A 75 g battery is strapped on top of a quadcopter's upper deck and needs a seat that stops it from sliding and softens a hard landing of 20 N. From the deck's centre, x toward the tail, the deck's edge is at y ±18.5 mm at the waist, 3.8 mm countersunk screw heads at x ±12.5, y ±21 must stay reachable, a GPS holder ends at x -27.7, a cooling vent starts at x 32.9, and an opening 15.6 mm wide runs back from the front to x -5, which should stay open. The seat has to stay on the deck when the battery is off; we fit 300 a year, outdoors in dry weather.

Grip and softness both point to sponge rubber, and a flat shape can be cut from adhesive-backed sheet on a programmed cutter, with no die to pay for at 300 a year. The adhesive keeps it on the deck between flights.

It is 2.5 mm thick, 49.5 mm long and 34.5 mm wide. The width leaves about 1.8 mm to the screw heads, so the deck comes off without peeling the pad. It runs from x -21.5 to 28, short of the GPS holder and the vent.

A notch follows the deck's opening with a 0.5 mm margin, so no rubber hangs over the edge if it is stuck on slightly askew. About 1,400 mm² is left, and 20 N presses on it with only 0.014 MPa. Plain solid rubber, with a modulus of about 2 MPa, gives less than 0.02 mm under that, so it would grip the battery but not soften the landing. So the sheet is soft closed-cell sponge rubber, of a grade that squeezes by a quarter at 0.014 to 0.035 MPa; it gives roughly 0.25 to 0.6 mm. Outer corners have a 6 mm radius and those at the notch's mouth 1.5 mm, as sharp corners would lift first.

The model, in FreeCAD:

```python
"""Battery pad, cut from soft closed-cell sponge rubber with an adhesive back."""

import FreeCAD as App
import Part
from FreeCAD import Vector

PAD_T, PAD_FRONT, PAD_REAR, PAD_W, PAD_R = 2.5, -21.5, 28, 34.5, 6
WINDOW_W, WINDOW_FRONT, WINDOW_SHOULDER, WINDOW_TIP = 15.6, -39, -9.5, -6.5


def upright_edges(shape):
    return [e for e in shape.Edges if e.BoundBox.ZLength > PAD_T / 2]


def window_outline(front, grow=0):
    r = 1.5
    y = WINDOW_W / 2 - r
    centres = Part.makePolygon([
        Vector(WINDOW_TIP, 0, 0),
        Vector(WINDOW_SHOULDER, y, 0),
        Vector(front, y, 0),
        Vector(front, -y, 0),
        Vector(WINDOW_SHOULDER, -y, 0),
        Vector(WINDOW_TIP, 0, 0),
    ])
    return Part.Face(centres).makeOffset2D(r + grow)


pad = Part.makeBox(PAD_REAR - PAD_FRONT, PAD_W, PAD_T, Vector(PAD_FRONT, -PAD_W / 2, 0))
pad = pad.makeFillet(PAD_R, upright_edges(pad))
pad = pad.cut(window_outline(WINDOW_FRONT, 0.5).extrude(Vector(0, 0, PAD_T)))
mouth = [e for e in upright_edges(pad)
         if e.CenterOfMass.x < PAD_FRONT + 0.1 and abs(e.CenterOfMass.y) < WINDOW_W / 2 + 1]
pad = pad.makeFillet(1.5, mouth)

result = pad
Part.show(result)
```
